The steered gearbox of a driverless tow tractor hangs under a fixed steel plate, 25.4 mm thick, and turns 90° to each side. If the control fails, a stop under that plate must catch a lug on the gearbox about 6° later. The stop's axis is upright, 180 mm from the steering axis and 101° round from the lug's straight-ahead position. The lug is round, 18 mm across, and travels on a 191 mm radius. Measured down from the plate's underside, the lug's top is at 48 mm and the gearbox lid that carries it at 60 mm. A gear of 306 mm diameter turns inside the circle. Between gear and lug, at the lug's angle, the lid also carries a breather plug, 16 mm across its corners, on a 167 mm radius and with its top at 49 mm. The steering drive can turn the gearbox with 200 N m. The place is dry and indoors, and can only be reached from above once the unit is built. Two per tractor make 300 a year.

A plain round post does the job, because the lug is round too. With a diameter of 20 mm the two touch at 96°, which is the 6° asked for, and the post clears the gear by 17 mm. The breather is then still 1.4 mm short of the post, so the lug takes the push. It is 57 mm long, so it ends 3 mm above the moving lid and overlaps the lug by 9 mm.

At contact the push acts 151 mm from the steering axis: 200 / 0.151 = 1.3 kN. It bends the post over 53 mm. At the top, where the thread hollows the section, that gives about 95 MPa, well within C45. A hit at full steering speed adds a blow that this sum leaves out; it is to be tested.

The post is sawn from bar and drilled and tapped M10 in its upper end. One screw through the plate then holds it from above, and the square-cut end seats against the plate. This seat is weaker than the post: over an 11 mm hole, and with an 8.8 screw tightened to 27 kN, it starts to open at 27 × 3.26 = 88 N m, and the push puts 1.32 × 53 = 70 N m on it. A blow opens it before it bends the post, so the test must look at the screw too. Zinc plating is enough indoors.

The model, in FreeCAD:

```python
"""Stop pin, upright on the z axis. Heights count up from the floor: the plate's underside is at z = 403 (PLATE_LOW), the lid's top at 343."""

import FreeCAD as App
import Part
from FreeCAD import Vector

T25 = 25.4
PITCH = {10: 1.5}
PLATE_LOW = 403
PLATE_TOP = PLATE_LOW + T25
LID_TOP = 343


def rounds(d, start, end):
    return Part.makeCylinder(d / 2, end - start, Vector(0, 0, start))


def tapped(d, length, head):
    """Tapped hole for a screw with its head at this height: blind, with the tap drill running on."""
    thread = rounds(d, head - length - 2 * PITCH[d], head + 1)
    drill = rounds(round(d - PITCH[d] + 0.01, 1), head - length - 4 * PITCH[d], head)
    return thread.fuse(drill)


pin = rounds(20, LID_TOP + 3, PLATE_LOW)
pin = pin.cut(tapped(10, 40, PLATE_TOP)).removeSplitter()

result = pin
Part.show(result)
```
